- Holds four air-hose fittings at the top of a gripper's column and roofs the valve cover behind it.
- Datum: the column's back face, its centre line and the top of its 5 mm steel cap, which is 60 mm wide. The part joins the cap's back edge permanently, level with its top.
- Fittings: M12 x 1 bulkheads, 22 and 46 mm behind the column, 15 mm to each side. Their nuts are 18 mm across flats, below.
- Valve cover: 63.1 mm wide outside, reaching 62 mm behind the column. Its top edge is 4 mm below the datum, and it is pushed on from behind.
- Hoses tug at the fittings as the tool moves about.
- Acid mist and drips; the column is painted.
- Quantity: 20 a year.

This is a small roof that must carry hose tugs from one welded edge. I laser-cut it from 2 mm S235 and fold it, since it is welded to the steel cap and painted with the column.

It is 62 mm long, to the cover's back. A 15 mm flange folds down on each side. The flanges stiffen the sheet along the way it would bend, and overlap the cover by 11 mm so that drips run off outside. They are 64.3 mm apart inside, which gives the cover 0.6 mm a side as it slides in.

The four holes are 12.5 mm for the M12 threads. A nut's corners reach about 25 mm from the centre line and the bends start at 30 mm, so the nuts sit on flat sheet and can be turned.

CAD program (build123d, mm):

```python
"""Fitting tray, drawn upside down: the origin is the datum, y runs back from the column and z runs down."""

from build123d import *

X = Vector(1, 0, 0)
Z = Vector(0, 0, 1)
SIDES = (-1, 1)
DOWN = (Align.CENTER, Align.CENTER, Align.MAX)


def facing_down(x, y, z):
    return Location(Plane((x, y, z), x_dir=-X, z_dir=-Z))


sheet = 1.5  # stainless covers; the inside bend radius is one thickness
slip = 0.05  # between the column and the valve cover, on each side
clearance_hole = {3: 3.4, 4: 4.5, 5: 5.5, 6: 6.6, 8: 9, 12: 12.5}
column_w = 60
column_d = 40
column_top = 720
cap_t = 5
top_z = column_top + cap_t
cover_back = 82
cover_w = column_w + 2 * sheet + 2 * slip
tray_t, tray_flange = 2, 15
tray_w = cover_w + 2 * tray_t + 1.2
union_x, union_y = 15, (42, 66, 110)
tray_at = facing_down(0, column_d / 2, top_z)
unions = [Pos(s * union_x, y, top_z) for y in union_y for s in SIDES]


def holes(seats, d, depth, place=Location()):
    """Holes that go in from each seat, in the piece that stands at place."""
    with Locations(*[place.inverse() * s for s in seats]):
        Cylinder(d / 2, depth, align=DOWN, mode=Mode.SUBTRACT)


def flap(start, end, height, t=sheet, wider=(0, 0)):
    """Folds a flap up from an edge of a base that lies on z = 0, to the left of start-end; wider closes the corners beside it."""
    start, end = Vector(*start), Vector(*end)
    along = (end - start).normalized()
    section = Plane(end, x_dir=along.cross(Z), z_dir=-along)
    with BuildSketch(section) as knee:
        with Locations((0, 2 * t)):
            Circle(2 * t)
            Circle(t, mode=Mode.SUBTRACT)
        Rectangle(2 * t, 2 * t, align=Align.MIN, mode=Mode.INTERSECT)
    extrude(knee.sketch, (end - start).length)
    with BuildSketch(section.offset(-wider[1])) as leg:
        with Locations((t, 2 * t)):
            Rectangle(t, height - 2 * t, align=Align.MIN)
    extrude(leg.sketch, (end - start).length + sum(wider))


half, length = tray_w / 2 - 2 * tray_t, cover_back - column_d / 2
with BuildPart() as part:
    Box(2 * half, length, tray_t, align=(Align.CENTER, Align.MIN, Align.MIN))
    flap((half, 0), (half, length), tray_flange, tray_t)
    flap((-half, length), (-half, 0), tray_flange, tray_t)
    holes(unions[:4], clearance_hole[12], tray_t, tray_at)

result = part.part
```
